On each side of a tracked mower, this piece links three track wheels to the frame and carries the outer ends of their axles. Datum: x from the middle wheel, y outward from the track's centre, z from the ground.

- End wheels: 144 mm diameter, 28 wide, 15 mm axles at z 96, normally x ±292. They must slide out to ±304, and inward to free the track.
- Middle wheel: 116 mm diameter, 28 wide, 15 mm axle at x 0, z 82.
- Each wheel's stack is 61.4 long, centred on y 0.
- A separate flat cheek, from y -35 to -31, top edge at z 133, holds the inner axle ends.
- The frame's upright face lies at y -91, x -188 to 296, from z 122 upward.
- Tension lugs, 8 x 36, join the outer side at x ±198, z 96.
- The track's horns pass below z 47, above z 145, and 49 mm from the end axles.
- Load: 1,570 N at y 0. Mud and stones.
- 800 a year.

The piece must hold the axles outside the wheels and reach over them to the frame. One bend in 4 mm S355 does both: an upright flank with its inner face at y 31, and a flange running in to y -91. Laser and brake need no tooling for 800 a year.

The flange is worst loaded at the frame: 1,570 N x 91 mm over 464 x 4² / 6 = 1,237 mm³ gives 115 MPa; the flange's rounded rear corner is left out.

The wheels are taller than the beam, so they rise through windows 34 mm wide, 3 mm clear on each side. The end windows are open outward, so the wheels can slide. Axle slots of 76 x 15.5 mm, centred on x ±274, let the axles reach ±304 and leave more travel inward for fitting the track.

The lower edge at z 58 clears the horns by 11 mm. The flank's round ends stay within about 40 mm of the end axles, inside the horns' 49.

CAD program (build123d, mm):

```python
"""Track beam."""

import math
from build123d import *

SIDES = (-1, 1)  # the beam's two ends, along x
TRACK_Y = 392
TRACK_BAND = 10
TREAD_H = 14
IDLER_D = 144
ROLLER_D = 116
IDLER_Z = TREAD_H + TRACK_BAND + IDLER_D / 2
ROLLER_Z = TREAD_H + TRACK_BAND + ROLLER_D / 2
SIDE_Y = 301
BEAM_T, BEAM_R, BEAM_W, BEAM_HALF, BEAM_TOP, BEAM_BOTTOM = 4, 5, 70, 296, 137, 58
BEAM_WINDOW_W, BEAM_WINDOW_L, BEAM_FORK_X = 34, 132, 185
AXLE_SLOT_X, AXLE_SLOT_L, AXLE_SLOT_W = 274, 76, 15.5


def outline(corners):
    """A face through corners (x, y), or (x, y, radius) where one is rounded."""
    points = [Vector(c[0], c[1]) for c in corners]
    if sum(a.cross(b).Z for a, b in zip(points, points[1:] + points[:1])) < 0:
        return outline(corners[::-1])
    ends, edges = [], []
    for k, (corner, p) in enumerate(zip(corners, points)):
        back, on = (points[k - 1] - p).normalized(), (points[(k + 1) % len(points)] - p).normalized()
        radius, half = corner[2] if len(corner) > 2 else 0, math.acos(max(-1, back.dot(on))) / 2
        ends.append((p + back * (radius / math.tan(half)), p + on * (radius / math.tan(half))))
        if radius:
            edges.append(Edge.make_three_point_arc(ends[-1][0], p + (back + on).normalized() * (radius / math.sin(half) - radius), ends[-1][1]))
    edges += [Edge.make_line(a[1], b[0]) for a, b in zip(ends, ends[1:] + ends[:1]) if (a[1] - b[0]).length > 1e-6]
    face = Face(Wire(edges))
    return face if face.normal_at().Z > 0 else -face


def folded(corners, t, r):
    """The section of a sheet t thick that lies on the left of the line through corners, with bends of inside radius r."""
    points = [Vector(*c) for c in corners]
    lefts = [Vector(a.Y - b.Y, b.X - a.X).normalized() for a, b in zip(points, points[1:])]
    near, far = [], []
    for p, m, n in zip(points, lefts[:1] + lefts, lefts + lefts[-1:]):
        q, turn = p + (m + n) * (t / (1 + m.dot(n))), m.cross(n).Z
        radii = (0, 0) if abs(turn) < 1e-6 else (r + t, r) if turn > 0 else (r, r + t)
        near.append((p.X, p.Y, radii[0]))
        far.append((q.X, q.Y, radii[1]))
    return outline(near + far[::-1])


def beam_flank(top):
    """A flank of the track beam up to the height top: round ends, slots for the idlers' axles, a hole for the roller's."""
    high = BEAM_TOP - BEAM_T - BEAM_R - BEAM_BOTTOM
    with BuildSketch() as flank:
        with Locations((0, BEAM_BOTTOM + high / 2)):
            SlotCenterToCenter(2 * BEAM_HALF, high)
        with Locations((0, top - high / 4)):
            Rectangle(2 * BEAM_HALF, high / 2)
        with Locations(*[(end * AXLE_SLOT_X, IDLER_Z) for end in SIDES]):
            SlotOverall(AXLE_SLOT_L, AXLE_SLOT_W, mode=Mode.SUBTRACT)
        with Locations((0, ROLLER_Z)):
            Circle(AXLE_SLOT_W / 2, mode=Mode.SUBTRACT)
    return flank.sketch


bend = BEAM_TOP - BEAM_T - BEAM_R
with BuildPart() as beam:
    with BuildSketch(Plane.YZ):
        add(folded([(BEAM_W / 2, bend - 1), (BEAM_W / 2, BEAM_TOP), (SIDE_Y - TRACK_Y, BEAM_TOP)], BEAM_T, BEAM_R))
    extrude(amount=BEAM_HALF, both=True)
    fillet(beam.edges().filter_by(Axis.Z).group_by(Axis.Y)[0], 20)
    extrude(Plane.XZ.offset(-BEAM_W / 2) * beam_flank(bend), amount=BEAM_T)
    with BuildSketch(Plane.XY.offset(BEAM_TOP)):  # windows for roller and idlers
        SlotOverall(BEAM_WINDOW_L, BEAM_WINDOW_W)
        with Locations(*[(end * (BEAM_FORK_X + BEAM_WINDOW_L), 0) for end in SIDES]):
            SlotOverall(2 * BEAM_WINDOW_L, BEAM_WINDOW_W)
    extrude(amount=-BEAM_T, mode=Mode.SUBTRACT)

result = beam.part
```
